Design the end plate that carries a servo motor's rear bearing and its encoder. z = 0 is the joint with the frame, positive rearward; x right seen from behind, y up.

- Frame: bore 57, 3.2 deep. Cover: joint at z = 4, bore 54. Both joints need a 1 mm O-ring.
- Outline flush with the frame: 60 square, 10 × 10 corner channels, R5 roots, R2 edges.
- Bearing 28 × 8, z −6.5 to 1.5, free to slide; a wave washer takes 1 mm behind it. Radial load 88 N.
- Potted winding: ring 53 outside, 32.4 inside, up to z = 0.9; its rear edges are bevelled from z = −0.2, by 1 mm outside and 0.8 mm inside.
- M3 through screws, 1.3 kN each, at (16.5, 26.5) and every 90°.
- Dowel 2.5 at (−26.5, −16.5). M2.5 cover screws at ±(−16.5, 26.5).
- Optics holder behind: pilot 14, M2 screws at (±21.5, 0), peg 1.3 at (0, 20.5), in a 1.5 hole.
- Up to 100 °C; 60,000 a year.

At this volume, a plate with a boss and two thin spigots is die-cast in A380. It has at least 1.5° of draft, and 0.3 to 0.8 mm of stock where the lathe follows. Seats and spigots are turned from both sides; then the holes are drilled, tapped and reamed.

The bearing hangs forward in a boss inside the winding. Its wall is about 1.7 mm, since it must fit between the 28 mm bearing and the 32.4 mm resin bore. The seat ends at z = 2.5, which gives the washer its 1 mm and leaves a 1.5 mm web, bored 14 mm for the holder's pilot.

A dish 1.2 mm deep clears the resin by 0.3 mm. The 2.8 mm left there takes the M2 threads.

Each spigot is 3 mm long, with an O-ring groove that squeezes the cord by a quarter. About 0.95 mm of metal remains under the front groove and 1.05 mm under the rear one. The cover's spigot has 0.2 mm of play on diameter.

CAD program (FreeCAD, mm):

```python
"""Rear bracket."""

import FreeCAD as App
import Part
from FreeCAD import Vector
from math import cos, radians, sin, tan

SIZE = 60
HALF = SIZE / 2
LEDGE = 20  # axis to the walls of the four corner channels
CHANNEL_R, EDGE_R = 5, 2
CAST_STOCK, CAST_DRAFT = 0.5, 1.5
LEAD_IN = 0.4
SLIP, COVER_SLIP = 0.04, 0.2  # come off a spigot's diameter, in a bored seat and in the moulded cover
BRACKET_AT = 73
COVER_AT = 77
BRACKET_T = COVER_AT - BRACKET_AT
STATOR_D = 54
REAR_BORE = 57
SPIGOT_L, SPIGOT_RI, SKIRT_RI = 3, 25.2, 26.8  # inside the bracket's spigots for the cover and for the frame
GROOVE_W = 1.4
GROOVE_DEPTH = 0.75
GROOVE_LAND = 0.6
WHEEL_A, WHEEL_B = 16.5, 26.5
TIE_HOLES = [(WHEEL_A, WHEEL_B), (-WHEEL_B, WHEEL_A), (-WHEEL_A, -WHEEL_B), (WHEEL_B, -WHEEL_A)]
COVER_HOLES, COVER_CORES = ([(-x, y) for x, y in TIE_HOLES[k::2]] for k in (0, 1))
TIE_CLEAR = 3.4
COVER_M = 2.5
DOWEL_SPOT = COVER_CORES[1]
DOWEL_TIGHT = 2.48
REAR_BEARING = (12, 28, 8, 17.1)
REAR_BEARING_AT, WAVE_GAP = 66.5, 1
BOSS_D, DISH, HOLDER_PILOT = 31.4, 1.2, 14
HOLDER_PEG = (0, 20.5)
HOLDER_PEG_D = 1.5
HOLDER_HOLES, HOLDER_M = [(-21.5, 0), (21.5, 0)], 2


def turn(point, angle):
    c, s = cos(radians(angle)), sin(radians(angle))
    return (point[0] * c - point[1] * s, point[0] * s + point[1] * c)


def lean(depth, angle):
    """What a draft angle takes off a side over that depth."""
    return depth * tan(radians(angle))


def revolved(points):
    """A solid of (radius, z) points, revolved about z."""
    outline = [Vector(r, 0, z) for r, z in points]
    face = Part.Face(Part.makePolygon(outline + outline[:1]))
    return face.revolve(Vector(0, 0, 0), Vector(0, 0, 1), 360)


def rounded(corners, z):
    """A wire of (x, y, radius) corners, all of them square."""
    arcs = []
    for i, (x, y, radius) in enumerate(corners):
        corner = Vector(x, y, z)
        before = Vector(*corners[i - 1][:2], z) - corner
        after = Vector(*corners[(i + 1) % len(corners)][:2], z) - corner
        before.normalize()
        after.normalize()
        middle = corner + (before + after) * (radius * (1 - sin(radians(45))))
        arcs.append((corner + before * radius, middle, corner + after * radius))
    edges = []
    for i, (start, middle, end) in enumerate(arcs):
        edges.append(Part.Arc(start, middle, end).toShape())
        edges.append(Part.LineSegment(end, arcs[(i + 1) % len(arcs)][0]).toShape())
    return Part.Wire(edges)


def section_corners(inset=0):
    half, ledge = HALF - inset, LEDGE - inset
    quarter = [(half, ledge, EDGE_R - inset), (ledge, ledge, CHANNEL_R + inset), (ledge, half, EDGE_R - inset)]
    return [(*turn(c, a), c[2]) for a in (0, 90, 180, 270) for c in quarter]


def section(z=0, inset=0):
    """The square with its four corner channels."""
    return rounded(section_corners(inset), z)


def spigot(bore, face, way, slip=SLIP):
    """Contour of a spigot with its O-ring groove, from the joint face to the tip."""
    r, root = (bore - slip) / 2, bore / 2 - GROOVE_DEPTH
    steps = [(r, 0), (r, GROOVE_LAND), (root, GROOVE_LAND), (root, GROOVE_LAND + GROOVE_W),
             (r, GROOVE_LAND + GROOVE_W), (r, SPIGOT_L - LEAD_IN), (r - LEAD_IN, SPIGOT_L)]
    return [(x, face + way * z) for x, z in steps]


FAR = 44  # beyond the corners
REAR_SEAT = REAR_BEARING[1] / 2
BOSS_END, SEAT_END = REAR_BEARING_AT - BRACKET_AT, REAR_BEARING_AT + REAR_BEARING[2] + WAVE_GAP - BRACKET_AT
BRACKET_BORE = [(REAR_SEAT + LEAD_IN, BOSS_END), (REAR_SEAT, BOSS_END + LEAD_IN), (REAR_SEAT, SEAT_END),
                (HOLDER_PILOT / 2, SEAT_END), (HOLDER_PILOT / 2, BRACKET_T - 0.3), (HOLDER_PILOT / 2 + 0.3, BRACKET_T)]


def bracket_casting():
    s = CAST_STOCK
    skirt, out, front, rear = REAR_BORE / 2 + s, STATOR_D / 2 + s, -SPIGOT_L - s, BRACKET_T + SPIGOT_L + s
    casting = Part.makeLoft([section(-s), section(BRACKET_T + s, lean(BRACKET_T + 2 * s, CAST_DRAFT))], True, True)
    casting = casting.fuse(revolved([
        (0, BOSS_END - s), (BOSS_D / 2, BOSS_END - s), (BOSS_D / 2 + 0.25, -s), (SKIRT_RI - 0.1, -s),
        (SKIRT_RI + 0.1, front), (skirt, front), (skirt + 0.15, -s), (out + 0.15, BRACKET_T + s), (out, rear),
        (SPIGOT_RI - 0.3, rear), (SPIGOT_RI - 0.5, BRACKET_T + s), (0, BRACKET_T + s)])).removeSplitter()
    # dish over the potted winding, cored bearing seat and shaft hole
    casting = casting.cut(revolved([
        (BOSS_D / 2 + 0.25, -s), (BOSS_D / 2 + 0.3, 0), (BOSS_D / 2 + 1.2, DISH), (SKIRT_RI - 1.1, DISH),
        (SKIRT_RI - 0.13, 0), (SKIRT_RI - 0.1, -s)]))
    casting = casting.cut(revolved([
        (0, BOSS_END - s), (REAR_SEAT - 0.3, BOSS_END - s), (REAR_SEAT - 0.8, SEAT_END - s),
        (HOLDER_PILOT / 2 - 0.4, SEAT_END - s), (HOLDER_PILOT / 2 - 0.65, rear), (0, rear)]))
    return casting.removeSplitter()


def make_rear_bracket():
    front, rear = spigot(REAR_BORE, 0, -1), spigot(STATOR_D, BRACKET_T, 1, COVER_SLIP)
    bracket = bracket_casting().cut(revolved([
        (0, -9), (FAR, -9), (FAR, 0), *front, (BOSS_D / 2 + 2, -SPIGOT_L), (BOSS_D / 2 + 2, BOSS_END), *BRACKET_BORE,
        (SPIGOT_RI, BRACKET_T), (SPIGOT_RI, BRACKET_T + SPIGOT_L), *rear[::-1], (FAR, BRACKET_T), (FAR, 9), (0, 9)]))
    for spots, d in ((TIE_HOLES, TIE_CLEAR), (COVER_HOLES, COVER_M), (HOLDER_HOLES, HOLDER_M), ([HOLDER_PEG], HOLDER_PEG_D), ([DOWEL_SPOT], DOWEL_TIGHT)):
        for x, y in spots:
            bracket = bracket.cut(Part.makeCylinder(d / 2, BRACKET_T, Vector(x, y, 0)))
    return bracket.removeSplitter()


result = make_rear_bracket()
Part.show(result)
```
